Rear half of a three-pole 690 V breaker's insulating housing; 3,000 a year. Origin: middle pole, joint face, trunnion axis; y rearward, z up, in mm.

- Poles: 70 apart. Moving contacts 56 wide turn on 10 mm trunnions in the joint, reaching 32 either side.
- Copper bars 40 × 16 leave at z 0 and 90. Their blocks end at y 22 and 41, with M6 threads 11 either side, at z −15 and 105.
- Sensors 57.4 × 35.4 surround the lower bars, y 28 to 47; their cover has M4 screws at x ±35, z 0. Their leads are tied at x ±35, z −28, and pass forward through 21 × 10 at x −80.5, z −40.
- Arc chutes 56.4 wide stand at z 111; covers at z 171, each with an M4 screw on the pole's middle at y 42.5.
- Front half: tongues 1.8 × 12 beside each contact; M5 threads at x ±35, z −41, 47, 101, 161.
- Steel cheeks at x ±105, with 8 mm carrying pins at y 36, z 51, and M5 screws at y 25, z −40 and y 36, z 33.

Faults push each bar forward with an estimated 0.9 kN. Arcs burn inside. Creepage to cheeks: 14. Room ends at y 49.

Arcs burn a few centimetres from these walls, so the casing is BMC: a thermoset insulates and does not melt. Compression moulding forms the three chambers from the joint face and the sensor pockets from the rear, with 0.5 to 1° of draft. Holes across the pull are drilled afterwards in a jig.

- **Bar walls:** 6 mm thick, between blocks and countersunk screws. The screws sit 15 mm off the bar's axis, so a fault pries the block about its far edge, 7 mm beyond them: 0.9 kN × 22 / 7 / 2 = 1.4 kN on each screw, which an M6 bears easily.
- **Bearings:** half-bores of 10.2 mm in the joint, so that the moving contacts are laid in before the housing is closed.
- **Rebates:** 12.2 mm deep, for the front half's tongues. The path to a steel cheek becomes 12 mm along the lap plus 6 mm across the wall, 18 mm against the 14 asked. The rebates start at z 9, above the bearings. Below that the joint is a plain 6 mm wall; the copper there, up to 40.5 mm wide in a 58 mm chamber, keeps 8.7 mm off it behind the moving contact's insulating sides: 14.7 mm in all, barely enough.
- **Bolts:** eight, in the walls between the poles, with their heads sunk 5.5 mm into the back.
- **Sensor pockets:** 19 mm deep, so a flat cover closes them.
- **Foot:** cored out under each pole, with solid material left for the cheeks' inserts.

The part in CadQuery (millimetres):

```python
"""Rear casing. Here the joint face is y = 108 and the trunnion axis z = 75; the brief counts from these."""

import cadquery as cq

DRAFT = 0.5
GAP = 0.3  # by which one cut overlaps another or stays inside it
SIDES = (-1, 1)
POLE_PITCH = 70
POLES = (-POLE_PITCH, 0, POLE_PITCH)
BETWEEN_POLES = (-POLE_PITCH / 2, POLE_PITCH / 2)
CLEAR = {2.9: 3.2, 3: 3.4, 3.5: 4, 4: 4.5, 5: 5.5, 6: 6.6, 8: 9}  # clearance holes by screw
PRESS = {3: 2.98, 4: 3.98, 5: 4.98, 6: 5.98, 8: 7.98}  # reamed seats of pressed dowel pins
PILOT = {2.9: 2.3, 3.5: 2.8}  # for thread-forming screws
INSERT = {4: (5.6, 8), 5: (6.4, 9.5), 6: (8, 8)}  # knurled brass inserts by thread: hole, length
UPPER_Z, LOWER_Z = 165, 75  # middles of the two rows of conductors
TERMINALS = [(x, z) for z in (UPPER_Z, LOWER_Z) for x in POLES]
BAR_W, BAR_T = 40, 16  # 2.5 A/mm2
BLOCK_H = 14
BLOCK_SCREW_X = 11
BLOCK_RISE = (BAR_T + BLOCK_H) / 2
CARRY_PINS = [(56, 126), (144, 126)]
CARRY_SEAT = 93.6
CASE_HALF, CASE_Z = 105, (22, 246)
CASE_Y = (59, 108, 155)  # front, split, rear
CHAMBER_HALF, CHAMBER_FLOOR, CHAMBER_Y = 29, 48, (64, 130, 149)  # front, lower rear and upper rear face
THROAT_HALF, THROAT_Z, CHUTE_SEAT = 25.5, 180, 186  # the chutes stand on two ledges
LAP_T, LAP_L, LAP_FOOT = 1.8, 12, 84  # each chamber's side walls run on past the split into rebates: 18 of creepage to the cheeks
CASE_BOLTS = [(x, z) for x in BETWEEN_POLES for z in (34, 122, 176, 236)]
CASE_BOLT_SEAT = 149.5
CHEEK_SCREWS = [(53, 35), (53, 175), (133, 35), (144, 108)]
CHUTE_SCREW_Y = (55, 150.5)
SENSOR_Y = 136
DUCT_AT, DUCT = (-80.5, 35), (21, 10, 2)  # the sensor loom and its plug pass under the left pole
TROUGH_Y, TROUGH_Z = CASE_Y[2] - 11.5, (CASE_Z[0] + 19.5, LOWER_Z - 22.5)  # it lies in a trough under the sensor cover
CARRIER_AT = (CASE_Y[1], LOWER_Z)
PIVOT_D = 10
MOUNT_PILOT = 9.5
TROUGH_MOUNTS = [(x, sum(TROUGH_Z) / 2) for x in BETWEEN_POLES]


def rect(u0, u1, v0, v1, r=0):
    return windows([((u0 + u1) / 2, (v0 + v1) / 2)], u1 - u0, v1 - v0, r)


def discs(points, d):
    return cq.Sketch().push(points).circle(d / 2).reset()


def windows(points, w, h, r=0):
    sketch = cq.Sketch().push(points).rect(w, h).reset()
    return sketch.vertices().fillet(r).reset() if r else sketch


def along_x(sketch, a, b):
    return cq.Workplane("YZ", origin=(a, 0, 0)).placeSketch(sketch).extrude(b - a)


def along_y(sketch, a, b, draft=0):
    """A prism from y = a to y = b that narrows towards b."""
    return cq.Workplane("XZ", origin=(0, a, 0)).placeSketch(sketch).extrude(a - b, taper=draft)


def along_z(sketch, a, b):
    return cq.Workplane("XY", origin=(0, 0, a)).placeSketch(sketch).extrude(b - a)


def insert_seats(part, places, face, way):
    """Seats for M4 brass inserts, sunk along y from a face, and room for the screws' tips."""
    return (
        part
        .cut(along_y(discs(places, INSERT[4][0] + 0.07), face, face + way * INSERT[4][1], DRAFT))
        .cut(along_y(discs(places, CLEAR[4]), face, face + way * 12, DRAFT))
    )


def block_screws(x, z):
    """The two screws of a conductor's fixing block: over the upper row, under the lower."""
    return [(x + s * BLOCK_SCREW_X, z + (BLOCK_RISE if z == UPPER_Z else -BLOCK_RISE)) for s in SIDES]


def foot_pocket(x, top):
    """Cores out the casing under a pole, and leaves a wall for the cheeks' inserts."""
    return rect(max(x - 27, 12 - CASE_HALF), min(x + 27, CASE_HALF - 12), CASE_Z[0] + 7, top, 3)


def chambers(part, split, lower, upper):
    """The three pole chambers, the rooms of their chutes and the carriers' bearings, sunk from the split."""
    top = CASE_Z[1] + 2
    for x in POLES:
        part = (
            part
            .cut(along_y(rect(x - CHAMBER_HALF, x + CHAMBER_HALF, CHAMBER_FLOOR, THROAT_Z, 3), split, lower, DRAFT))
            .cut(along_y(rect(x - THROAT_HALF, x + THROAT_HALF, THROAT_Z - 2, CHUTE_SEAT + 2), split, lower, DRAFT))
            .cut(along_y(rect(x - CHAMBER_HALF, x + CHAMBER_HALF, CHUTE_SEAT - 0.4, top), split, upper, DRAFT))
            .cut(along_y(foot_pocket(x, CHAMBER_FLOOR - 7), split, lower, DRAFT))
            .cut(along_x(discs([CARRIER_AT], PIVOT_D + 0.2), x - 32.2, x + 32.2))
        )
    return part


def laps(inner, outer, low, high):
    """A strip along both side walls of each chamber, so far off their faces."""
    return windows([(x + s * (CHAMBER_HALF + (inner + outer) / 2), (low + high) / 2) for x in POLES for s in SIDES], outer - inner, high - low)


(_, split, rear), (low, high), (_, lower, upper) = CASE_Y, CASE_Z, CHAMBER_Y
part = along_y(rect(-CASE_HALF, CASE_HALF, low, high, 2), rear, split, DRAFT)
part = chambers(part, split, lower, upper - 3.5)
part = part.cut(along_y(laps(-GAP, 0.2 + LAP_T, LAP_FOOT - 0.2, high + 2), split, split + LAP_L + 0.2, DRAFT))
for x in POLES:
    part = (
        part
        .cut(along_y(rect(x - CHAMBER_HALF + GAP, x + CHAMBER_HALF - GAP, UPPER_Z - 13, THROAT_Z - GAP, 3), split, upper, DRAFT))
        .cut(along_y(rect(x - THROAT_HALF + 1, x + THROAT_HALF - 1, UPPER_Z, high - 12, 3), split, upper, DRAFT))
    )
part = part.cut(along_y(windows([(x, LOWER_Z) for x in POLES], 2 * CHAMBER_HALF, 48, 3), rear, SENSOR_Y, DRAFT))

bosses = windows([(s * (CASE_HALF - 7), p[1]) for s in SIDES for p in (CARRY_PINS[1], CHEEK_SCREWS[3])], 17, 12.5, 2)
pockets = windows([(x, 126) for x in POLES], 58, 45, 3).face(bosses, mode="s")
part = part.cut(along_y(pockets, rear, SENSOR_Y, 1))
for x in POLES:
    part = part.cut(along_y(foot_pocket(x, low + 21), rear, SENSOR_Y, 1))

part = (
    part
    .cut(along_y(rect(POLES[0] - 10, POLES[2] + 5, *TROUGH_Z, 2), rear, TROUGH_Y, 1))  # trough for the sensor leads
    .cut(along_y(discs(TROUGH_MOUNTS, PILOT[2.9]), TROUGH_Y, TROUGH_Y - MOUNT_PILOT))
    .cut(along_y(windows([DUCT_AT], *DUCT), SENSOR_Y, lower, 1))
    .cut(along_y(windows(TERMINALS[:3], BAR_W + 0.5, BAR_T + 0.5), rear, upper, 1))
    .cut(along_y(windows(TERMINALS[3:], BAR_W + 0.5, BAR_T + 0.5), SENSOR_Y, lower, 1))
)
for row, seat, inside in ((TERMINALS[:3], rear, upper), (TERMINALS[3:], SENSOR_Y, lower)):
    screws = [p for t in row for p in block_screws(*t)]
    part = part.cut(along_y(discs(screws, CLEAR[6]), seat, inside))
    part = part.cut(along_y(discs(screws, 13.44), seat, seat - 3.5, 45))

part = (
    part
    .cut(along_y(discs(CASE_BOLTS, CLEAR[5] + 0.7), CASE_BOLT_SEAT, split, DRAFT))
    .cut(along_y(windows([(x, 189) for x in BETWEEN_POLES], 5, 78, 2), rear, rear - 3, 1))  # cores out the roots of the walls between the poles
    .cut(along_y(discs(CASE_BOLTS, 10), rear, CASE_BOLT_SEAT, 1))
)
part = insert_seats(part, [(x, LOWER_Z) for x in BETWEEN_POLES], rear, -1)
part = part.cut(along_z(discs([(x, CHUTE_SCREW_Y[1]) for x in POLES], INSERT[4][0]), high, high - 9.5))
for s in SIDES:
    part = part.cut(along_x(discs([CARRY_PINS[1]], PRESS[8]), s * CARRY_SEAT, s * CASE_HALF))
    part = part.cut(along_x(discs(CHEEK_SCREWS[2:], INSERT[5][0]), s * (CASE_HALF - 10), s * CASE_HALF))

result = part
```
